A motor's cable outlet is a hollow elbow that must open from above for wiring and close again to IP65; each motor has two, so 24,000 lids are needed a year. Take the elbow's vertical swivel axis and its flat top face as datum, with x toward the cable: the face has a round recess 20.6 mm across and 2.4 mm deep on the axis for an 18 x 1.5 O-ring, its floor open to the elbow's room through a hole 19.4 mm across, two M2.5 threads at x = -6, y = ±10.8 for 6 mm screws that need 5 mm of grip, and a step at x = 13.5 where the barrel's top carries on 2.25 mm higher. Leads crowd the space below, and the outside should run on smoothly from the elbow, which is about 28 mm wide.

Both screws sit behind the axis, so a flat gasket would lift the end toward the cable. The lid therefore seats metal to metal, and a round plug under it seals sideways: at 18.2 mm in the 20.6 mm recess it leaves 1.2 mm for the 1.5 mm cord, a 20 % squeeze that doesn't bend the lid.

Zinc die casting holds the plug's size with no machining, and gives the outside the elbow's own curves. The lid is 2.25 mm thick where it seats, level with the barrel's top, and stops 0.2 mm short of the step.

The plug is hollow, with a wall of 1.4 mm. That leaves room for the leads and avoids a thick lump in the casting. Under the screw heads the lid is 1 mm thick, which gives the 6 mm screws their 5 mm of grip. These seats are open to the side. Two shallow scoops mark the end away from the cable.

The part in build123d (millimetres):

```python
"""Connector lid. It lies where it does on the elbow, whose underside is at z = 0 and whose flat top face is at z = LID_FACE = 27.25."""

import functools
import math
from build123d import *

LEAD_IN = 0.5
BASE_NECK_D = 23
ELBOW_D, ELBOW_H, BARREL_Z, ELBOW_DRAFT = 27, 29.5, 17, 1.2
BARREL_ROWS = [(0, 26.4, 0.4, 30, 0.95, 1), (8, 26.4, 0.4, 30, 0.95, 0.95), (16, 26.2, 0.4, 29.9, 0.9, 0.74), (20.5, 25.8, 1.4, 29.8, 0.74, 0.62),
               (24, 25.4, 4.3, 29.7, 0.552, 0.552)]
CHEEK_FROM, CHEEK_TO, CHEEK_W, CHEEK_LOW, CHEEK_HIGH = -8, 5.5, 28.4, 2, 24
LID_T, LID_END, LID_SEAT, LID_SCREW, LID_RIB_D = 2.25, 13.5, 1, (-6, 10.8), 6.2
SCOOP_R, SCOOP_ANGLE, SCOOP_W, SCOOP_DEPTH = 10.2, 26, 6, 0.7  # two scoops in the lid's nose
LID_FACE = ELBOW_H - LID_T
LID_PLUG_D = 18.2
LID_PLUG_L = 3


def lean(depth, angle):
    return depth * math.tan(math.radians(angle))


def outline(corners, plane=Plane.XY):
    """A face through corners (x, y) or (x, y, radius)."""
    with BuildSketch(plane) as face:
        with BuildLine():
            Polyline(*[corner[:2] for corner in corners], close=True)
        make_face()
        for x, y, *radius in corners:
            if radius:
                fillet(face.vertices().sort_by_distance((x, y, 0))[0], radius[0])
    return face.sketch


def section(corners):
    """Half a section (r, z), to revolve about z."""
    return outline(corners, Plane.XZ)


def barrel_section(x, width, bottom, top, full_below, full_above):
    """Four quarter curves, which lean in from the parting for draft."""
    with BuildSketch(Plane.YZ.offset(x)) as face:
        with BuildLine():
            for z, full in ((bottom, full_below), (top, full_above)):
                rise = (z - BARREL_Z) * full
                for y in (-width / 2, width / 2):
                    side = y - math.copysign(lean(abs(rise), ELBOW_DRAFT), y)
                    Bezier((y, BARREL_Z), (side, BARREL_Z + rise), (side * full, z), (0, z))
        make_face()
    return face.sketch


LID_SCREWS = [(LID_SCREW[0], side * LID_SCREW[1]) for side in (-1, 1)]


@functools.cache
def elbow_skin():
    """Elbow and lid as one body: the swivel's axis is z, the barrel points along +x."""
    r = ELBOW_D / 2
    with BuildPart() as cheeks:
        for reach in (CHEEK_HIGH - BARREL_Z, CHEEK_LOW - BARREL_Z):
            with BuildSketch(Plane.XY.offset(BARREL_Z)):
                with Locations(((CHEEK_FROM + CHEEK_TO) / 2, 0)):
                    RectangleRounded(CHEEK_TO - CHEEK_FROM, CHEEK_W, 2)
            extrude(amount=reach, taper=ELBOW_DRAFT)
        extrude(outline([(CHEEK_FROM - 1, 0), (CHEEK_TO + 1, 0), (CHEEK_TO + 1, CHEEK_HIGH - 0.2, 9), (CHEEK_FROM - 1, CHEEK_HIGH - 0.2)], Plane.XZ),
                amount=CHEEK_W, both=True, mode=Mode.INTERSECT)
    with BuildPart() as skin:
        loft([barrel_section(*row) for row in BARREL_ROWS])
        with Locations((0, 0, ELBOW_H)):
            Box(100, 100, 5, align=(Align.CENTER, Align.CENTER, Align.MIN), mode=Mode.SUBTRACT)
        revolve(section([(0, 0), (BASE_NECK_D / 2, 0), (r - lean(BARREL_Z - 3, ELBOW_DRAFT), 3, 5), (r, BARREL_Z),
                         (r - lean(ELBOW_H - BARREL_Z, ELBOW_DRAFT), ELBOW_H, 1.5), (0, ELBOW_H)]), Axis.Z)
        add(cheeks.part)
        for reach in (LID_FACE + LID_SEAT - BARREL_Z, CHEEK_LOW + 0.5 - BARREL_Z):  # the ribs under the lid's screws
            with BuildSketch(Plane.XY.offset(BARREL_Z)):
                with Locations(*LID_SCREWS):
                    Circle(LID_RIB_D / 2)
            extrude(amount=reach, taper=ELBOW_DRAFT)
    return skin.part


def lid_hollow():
    r, end = LID_PLUG_D / 2 - 1.4, LID_FACE - LID_PLUG_L
    with BuildPart() as hollow:
        revolve(section([(0, end), (r, end), (r - 0.3, LID_FACE + 0.4, 0.8), (0, LID_FACE + 0.4)]), Axis.Z)
    return hollow.part


r, end = LID_PLUG_D / 2, LID_FACE - LID_PLUG_L
with BuildPart() as lid:
    add(elbow_skin())
    with Locations((LID_END - 0.2, 0, LID_FACE)):
        Box(50, 50, 10, align=(Align.MAX, Align.CENTER, Align.MIN), mode=Mode.INTERSECT)
    revolve(section([(0, LID_FACE), (r + 0.03, LID_FACE), (r - 0.03, end + LEAD_IN), (r - 0.3, end), (0, end)]), Axis.Z)  # the plug that carries the O-ring
    add(lid_hollow(), mode=Mode.SUBTRACT)
    with BuildSketch(Plane.XY.offset(ELBOW_H - SCOOP_DEPTH)):
        with PolarLocations(SCOOP_R, 2, 180 - SCOOP_ANGLE, 4 * SCOOP_ANGLE):
            RectangleRounded(SCOOP_W, SCOOP_W, 1, align=(Align.MIN, Align.CENTER))
    extrude(amount=SCOOP_DEPTH, mode=Mode.SUBTRACT)
    with BuildSketch(Plane.XY.offset(LID_FACE + LID_SEAT)):  # seats of the screw heads, open to the side
        for x, y in LID_SCREWS:
            SlotCenterPoint((1.2 * x, 1.2 * y), (x, y), 5.4)
    extrude(amount=LID_T, mode=Mode.SUBTRACT)
    with Locations(*[(x, y, LID_FACE + LID_SEAT) for x, y in LID_SCREWS]):
        Hole(1.35, LID_SEAT)

result = lid.part
```
